The open end of a gripper's cylinder needs a lid that comes off for every reseal. It goes into a 27 mm seat, between a 27 x 1.2 circlip and a step 3.4 mm further in, where the bore narrows to 26 mm. A 25 x 1 O-ring is available to seal it.

Inside, the piston stops on it with a 15 mm boss and up to 289 N, as often as 150 times a minute. Proof pressure is 1.05 MPa. Whoever refits it may be in a hurry and may not have the drawing. Plan for 1,500 a year.

I make it a plain disc that can't be fitted wrongly: both faces are flat and the O-ring groove is in the middle of the edge, so either side may face the piston. The price is that a tool finds nothing to pull on, so the disc has to be pushed out from behind, perhaps with a little air. With the circlip off, nothing holds the disc: 0.5 MPa over the 27 mm seat drives it out with 286 N. So the open end must face a folded cloth on the bench, with hands clear of it and of the gripper's fingers, and the air is raised slowly from zero at a regulator. The reseal kit's instructions must say so.

It is 26.93 mm across, which slips into the seat, and 3.25 mm thick, which leaves 0.15 mm for the circlip to snap in. Air and piston both push it onto the circlip, so that play does no harm. Proof pressure over the 27 mm seat is 600 N, and bends the disc to about 1.24 x 1.05 x 13.5² / 3.25² = 22 MPa, little for 6061.

The groove is 1.3 mm wide with a 25.4 mm root, so the O-ring is slightly stretched and stays put during fitting. The disc is turned and grooved on the bar, faced, and anodised against wear from the boss.

The part in build123d (millimetres):

```python
"""Rear cover."""

from build123d import *

SMALL_EDGE = 0.2  # beside a narrow face that bears
REAR_SEAT_D = 27
REAR_GROOVE = (25.4, 1.3)
REAR_D, REAR_T = REAR_SEAT_D - 0.07, 3.25


def half_section(points):
    """Section of a round piece from (radius, z) corners, to be revolved about Z."""
    with BuildSketch(Plane.XZ) as section:
        Polygon(*points, align=None)
    return section.sketch


def seal_groove(land_d, groove, z):
    """Corners of an outside O-ring groove centred on z, upward."""
    root_d, width = groove
    return [(land_d / 2, z - width / 2), (root_d / 2, z - width / 2),
            (root_d / 2, z + width / 2), (land_d / 2, z + width / 2)]


r = REAR_D / 2
with BuildPart() as cover:
    revolve(half_section([(0, 0), (r - SMALL_EDGE, 0), (r, SMALL_EDGE),
                          *seal_groove(REAR_D, REAR_GROOVE, REAR_T / 2),
                          (r, REAR_T - SMALL_EDGE), (r - SMALL_EDGE, REAR_T), (0, REAR_T)]), Axis.Z)

result = cover.part
```
